The right flank of a walking toy dog needs a cover that keeps its cloth coat out of the moving cranks and links; 200,000 are needed a year. Measure outward from the dog's middle plane, and rearward and up from the front crank's axis. A boss with a 1.8 mm hole for a 2.2 × 9.5 mm tapping screw stands 17 mm rearward and 19.5 mm up, its face 25.3 mm out; a second boss, with a 3 mm hole, stands 22 mm forward and 10 mm up, its face 20 mm out. Turning screw heads reach 27.6 mm out, the ribs of the hind leg, which slides up behind the cover when the dog sits, reach 28 mm out, and the coat lies about 31 mm out. The legs leave downward from 1.5 mm below the axis, and the neck leaves at the upper front. The neck's heel, 9 mm wide, lands 16 to 19 mm rearward and 44 mm up. The tail leaves at the top rear and sways 6 mm off the middle plane.

Only about 3 mm lies between the hind leg's ribs and the coat, so the cover is a thin shell, moulded in polypropylene, which gives under a hand and springs back. Its side stands 29.4 mm out. With a wall of 0.95 mm the inside is at 28.45 mm, which clears the screw heads by 0.85 mm and the hind leg's ribs by 0.45 mm where the side is flat.

The edges are rounded at 17 mm and the rump at 27 mm, so that no corner shows through the cloth. One screw holds it, and a 2.8 mm peg in the second boss stops it from turning. The screw sits at the bottom of a well on a 1.2 mm floor, so its head stays below the surface.

The lower side is cut away for the legs and the upper front for the neck. Two notches at the middle plane, 5.2 and 7 mm deep, clear the heel and the swaying tail. All openings face the way the mould opens or run out at an edge, so no slide is needed.

The part in build123d (millimetres):

```python
"""Cover right. X runs rearward and Y up, with the front crank's axis at X = -35, Y = 48. The dog's middle plane is Z = 0, and its right side lies toward -Z."""

import math
from build123d import *

DRAFT = 1
RIB_DRAFT = 0.6
WALL = 1.2
CLEAR_D = 2.4
BOSS_D = 4.6
HALF_W = 17
ROOF_Z = 92
COVER_SCREW, COVER_PEG, COVER_BOSS_W = Vector(-18, 67.5), Vector(-57, 58), 25.3
SHELL = 1
COVER_X, COVER_Z, COVER_W, COVER_EDGE_R, COVER_RUMP_R, COVER_T = (-69, 54), (46.5, 95.5), 29.4, 17, 27, 0.95
TAIL_NOTCH, TAIL_NOTCH_W, HEEL_NOTCH, HEEL_NOTCH_W = (37, 60, 76, COVER_Z[1]), 7, (-25, -14, ROOF_Z, COVER_Z[1] + 1), 5.2
ON_FLOOR = (Align.CENTER, Align.CENTER, Align.MIN)


def post(at, d, start, end, draft=0, mode=Mode.ADD):
    """A round boss, pin or hole along Z; it is d across at start, and narrows toward end by the draft."""
    across = {start: d, end: d - 2 * abs(end - start) * math.tan(math.radians(draft))}
    low, high = sorted(across)
    with Locations(Vector(at) + Vector(0, 0, low)):
        if draft:
            Cone(across[low] / 2, across[high] / 2, high - low, align=ON_FLOOR, mode=mode)
        else:
            Cylinder(d / 2, high - low, align=ON_FLOOR, mode=mode)


def bore(at, d, start, end, draft=0):
    post(at, d, start, end, draft, Mode.SUBTRACT)


def outline(points, radius=0):
    with BuildSketch() as sketch:
        Polygon(*points, align=None)
        if radius:
            fillet(sketch.vertices(), radius)
    return sketch.face()


def box(x0, x1, y0, y1, radius=0):
    return outline(((x0, y0), (x1, y0), (x1, y1), (x0, y1)), radius)


def slab(face, start, end, draft=0, mode=Mode.ADD):
    """An outline raised from start to end along Z; it narrows on the way by the draft."""
    way = Vector(0, 0, math.copysign(1, end - start))
    face = face.translate((0, 0, start))
    extrude(face if face.normal_at().dot(way) > 0 else -face, abs(end - start), dir=way, taper=draft, mode=mode)


def screw_well(at, floor, top, mode=Mode.SUBTRACT):
    post(at, BOSS_D, floor, top, -RIB_DRAFT, mode)


def notch(face, depth):
    slab(face, 0, depth, DRAFT, Mode.SUBTRACT)


def cover_outline(inset=0):
    (front, rear), (low, top) = COVER_X, COVER_Z
    with BuildSketch() as side:
        Polygon((front + 22, low - 25), (rear, low - 25), (rear, top), (front, top), (front, low + 14), align=None)
        fillet(side.vertices().group_by(Axis.X)[-1], COVER_RUMP_R)
        fillet([v for v in side.vertices() if v.X < front + 23], COVER_EDGE_R + 1.5)
        if inset:
            offset(amount=-inset)
    return side.face()


def cover_body(inset=0):
    with BuildPart() as body:
        slab(cover_outline(inset), 0, COVER_W - inset, DRAFT)
        fillet(body.faces().sort_by(Axis.Z)[-1].edges(), COVER_EDGE_R - inset)
    return body.part


side = 1

low, top = COVER_Z
with BuildPart() as shell:
    add(cover_body())
    add(cover_body(COVER_T), mode=Mode.SUBTRACT)
    post(COVER_SCREW, BOSS_D + 2 * SHELL, COVER_BOSS_W, COVER_W - COVER_T / 2, -RIB_DRAFT)
    screw_well(COVER_SCREW, COVER_BOSS_W + WALL, COVER_W)
    bore(COVER_SCREW, CLEAR_D, COVER_BOSS_W, COVER_W)
    with BuildPart() as peg:
        post(COVER_PEG, 2.8, HALF_W + 0.5, COVER_W, -RIB_DRAFT)
        add(cover_body(COVER_T / 2), mode=Mode.INTERSECT)
    for opening in (((-80, 0), (70, 0), (70, 65), (43, 65), (33, low), (-48, low), (-57, 54), (-80, 54)), ((-80, 80), (-32, 80), (-18, top + 5), (-80, top + 5))):
        slab(outline(opening), 0, COVER_W + 1, DRAFT, Mode.SUBTRACT)
    notch(box(*TAIL_NOTCH), TAIL_NOTCH_W)
    notch(box(*HEEL_NOTCH), HEEL_NOTCH_W)
    if side > 0:
        mirror(about=Plane.XY, mode=Mode.REPLACE)

result = shell.part
```
